Twelve of these a year span the 770 mm between two upright plates, each 220 mm wide, and hold a steered drive wheel's guides and press cylinder in a floating platform. From the wheel's vertical axis, the plates stand 425 mm to one side and 345 mm to the other; two vertical guide tubes of 70 mm diameter pass through at 175 mm each side, and an air cylinder 95.5 mm square hangs from the underside on the axis by four M10 screws on a 72 mm square. The cylinder pushes up with 3 kN, and at peak torque the wheel can add 2 kN sideways at the floor, 556 mm below.

The cylinder needs a flat underside, and 3 kN near the middle of 770 mm gives 0.57 kN m. A flat plate 200 x 8 would see about 270 MPa and bow some 16 mm. Folding up both edges to 75 mm brings the stress down to about 25 MPa for two bends, and leaves the underside clear.

So it is a channel, 200 wide and 770 long, laser-cut from 8 mm S355 and bent with a 16 mm inside radius. The side force twists it: 1,112 N m shared by two guides puts about 614 N m into the nearer end, or 91 MPa in shear. An open channel is not stiff in twist, but this is short.

The tube holes are 70.2 mm, close enough to place the tubes for welding. The cylinder screws get 11 mm holes.

The model, in build123d:

```python
"""Drive bridge. It lies along z, centred, with y up and its underside on y = 0; the wheel's vertical axis is at z = 40, and the end 345 mm from it points to +z."""

import math
from functools import cache, wraps
from build123d import *

CLEAR = {3: 3.4, 4: 4.5, 5: 5.5, 6: 6.6, 8: 9, 10: 11, 12: 13.5, 16: 17.5}  # ISO 273 medium
WELD_GAP = 0.2  # on the diameter, where a guide tube passes through
COLUMN_X = 175
GUIDE_D = 70
PRESS_PITCH = 72
BRIDGE_T = 8
BRIDGE_W = 200
BRIDGE_H = 75
BRIDGE_R = 16
BRIDGE_ENDS = (-425, 345)
X, Y, Z = Vector(1, 0, 0), Vector(0, 1, 0), Vector(0, 0, 1)
SIDES = (-1, 1)


def piece(make):
    """Builds a piece once, and labels it after its function."""

    @wraps(make)
    @cache
    def made():
        part = make()
        part.label = make.__name__.removeprefix("make_").replace("_", " ").capitalize()
        return part

    return made


def at(origin, x=X, z=Z):
    """The place whose own x and z point those ways."""
    return Plane(origin=Vector(origin), x_dir=x, z_dir=z).location


def on(origin, normal):
    """The place on a face: its own z is the face's normal."""
    return at(origin, Y if abs(normal.X) > 0.9 else X, normal)


def grid(size):
    return [(i * size[0] / 2, j * size[1] / 2) for i in SIDES for j in SIDES]


def corners(points, radii):
    """The corners of a polyline, rounded: for each, the point and heading at its arc's start, middle and end."""
    for a, b, c, radius in zip(points, points[1:], points[2:], radii):
        u, v = (b - a).normalized(), (c - b).normalized()
        half = math.radians(u.get_angle(v)) / 2
        setback = radius * math.tan(half)
        yield (b - u * setback, u), (b + (v - u).normalized() * radius * (1 / math.cos(half) - 1), (u + v).normalized()), (b + v * setback, v)


def rounded(points, radii, shift=0):
    """A polyline with round corners as edges, moved to its left in the xy plane by shift."""
    points = [Vector(p) for p in points]
    moved = lambda point, heading: point + Z.cross(heading) * shift
    edges, last = [], moved(points[0], (points[1] - points[0]).normalized())
    for corner in corners(points, radii):
        start, middle, end = (moved(*mark) for mark in corner)
        if (start - last).length > 0.001:
            edges.append(Edge.make_line(last, start))
        edges.append(Edge.make_three_point_arc(start, middle, end))
        last = end
    return edges + [Edge.make_line(last, moved(points[-1], (points[-1] - points[-2]).normalized()))]


def band(points, radii, left, right):
    """The section between two lines that run beside a polyline with round corners."""
    a, b = rounded(points, radii, left), rounded(points, radii, right)
    return Face(Wire([*a, *b, Edge.make_line(a[0] @ 0, b[0] @ 0), Edge.make_line(a[-1] @ 1, b[-1] @ 1)]))


def strip(points, thickness, radii):
    """The section of a sheet that follows a centre line; radii are those inside its bends."""
    return band(points, [r + thickness / 2 for r in radii], -thickness / 2, thickness / 2)


def folded(points, thickness, radii, length):
    """A sheet bent to a centre line in the xy plane, centred along z."""
    with BuildPart() as sheet:
        with BuildSketch():
            add(strip(points, thickness, radii))
        extrude(amount=length / 2, both=True)
    return sheet.part


def trough(width, height, thickness, radius, length):
    """A bent channel, open toward +y, with its back on y = 0."""
    side = (width - thickness) / 2
    return folded([(-side, height), (-side, thickness / 2), (side, thickness / 2), (side, height)], thickness, (radius, radius), length)


BRIDGE_L, BRIDGE_MIDDLE = BRIDGE_ENDS[1] - BRIDGE_ENDS[0], sum(BRIDGE_ENDS) / 2


@piece
def make_drive_bridge():
    with BuildPart() as bridge:
        add(trough(BRIDGE_W, BRIDGE_H, BRIDGE_T, BRIDGE_R, BRIDGE_L))
        with Locations([on((0, 0, s * COLUMN_X - BRIDGE_MIDDLE), Y) for s in SIDES]):
            Hole((GUIDE_D + WELD_GAP) / 2, BRIDGE_T)
        with Locations([on((y, 0, x - BRIDGE_MIDDLE), Y) for x, y in grid((PRESS_PITCH, PRESS_PITCH))]):
            Hole(CLEAR[10] / 2, BRIDGE_T)
    return bridge.part


result = make_drive_bridge()
```
